Steel bars are pushed by hand into a band saw over two rollers behind its vise. This part is the turning body of one roller.
- It runs between two cheeks 524 mm apart, on a fixed axle 25 mm in diameter.
- It turns on two ball bearings 6204 (20 x 47 x 14 mm), one at each end. Their outer faces lie 3 mm inside the cheeks, and their outer rings turn with the part.
- The axle lies 590 mm above the ground; the stock must roll at 620 mm, level with the customers' tracks.
- The second roller's axis is 85 mm away, at the same height.
- Worst load: 500 kg of stock resting on the middle of one roller.
- Rough, sharp-edged bars and splashed coolant.
- 400 a year.

The heights fix the outside: 620 - 590 = 30 mm of radius, so the roller is 60 mm in diameter. It is sawn from C45 tube with a 40 mm bore, bored for a bearing at each end and blackened.

With 500 kg in the middle, and 504 mm between the bearings' centres, the tube sees 4905 x 504 / 4 / 17 017 = 36 N/mm². C45 carries that easily.

The 40 mm bore does two jobs. It clears the axle by 7.5 mm all round, and it leaves a shoulder 3.5 mm high behind each bearing. A tube with a 47 mm bore would have no shoulder to place the bearings.

The seats are 14 mm deep, so the bearings end flush with the tube. They are bored to 46.98 mm, because an outer ring that turns under its load would creep in a loose seat. At 518 mm long, the tube stays 3 mm clear of each cheek.

The part in build123d (millimetres):

```python
"""Feed roller."""

from build123d import *

UP = (0, 0, 1)
CUT = Mode.SUBTRACT
SEAT = 0.02
ROLLER_X = (498, 1022)
ROLLER_D = 60
ROLLER_BORE = 40
BEARINGS = {"6200": (10, 30, 9), "6204": (20, 47, 14), "30207": (35, 72, 18.25), "30208": (40, 80, 19.75), "30210": (50, 90, 21.75), "30212": (60, 110, 23.75)}


def outline(points, plane=Plane.XY):
    """A closed sketch through (u, v) or (u, v, corner radius)."""
    with BuildSketch(plane) as sketch:
        Polygon(*[p[:2] for p in points], align=None)
        for u, v, radius in (p for p in points if len(p) == 3):
            fillet(sketch.vertices().sort_by_distance((u, v, 0))[0], radius)
    return sketch.sketch


def turned(points, mode=Mode.ADD):
    """Revolves an outline of (radius, z) about Z."""
    revolve(outline(points, Plane.XZ), Axis.Z, mode=mode)


def shaft(start, *steps, bore=0, edge=0.5):
    """Turns steps of (diameter, end) along Z, with both ends chamfered."""
    points, z = [], start
    for d, end in steps:
        points += [(d / 2, z), (d / 2, end)]
        z = end
    first, last = points[0][0], points[-1][0]
    turned([(bore / 2, start), (first - edge, start), (first, start + edge), *points[1:-1], (last, z - edge), (last - edge, z), (bore / 2, z)])


def boss(d, places, way, length, mode=Mode.ADD):
    with Locations(*[Plane(p, z_dir=way) for p in places]):
        Cylinder(d / 2, length, align=(Align.CENTER, Align.CENTER, Align.MIN), mode=mode)


def disc(d, zs, at=(0, 0), mode=Mode.ADD):
    boss(d, [(*at, min(zs))], UP, abs(zs[1] - zs[0]), mode)


def bore(d, zs, at=(0, 0)):
    disc(d, zs, at, CUT)


_, outside, width = BEARINGS["6204"]
length = ROLLER_X[1] - ROLLER_X[0]
with BuildPart() as piece:
    shaft(3, (ROLLER_D, length - 3), bore=ROLLER_BORE, edge=1)
    bore(outside - SEAT, (3, 3 + width))  # bearing 6204
    bore(outside - SEAT, (length - 3 - width, length - 3))

result = piece.part
```
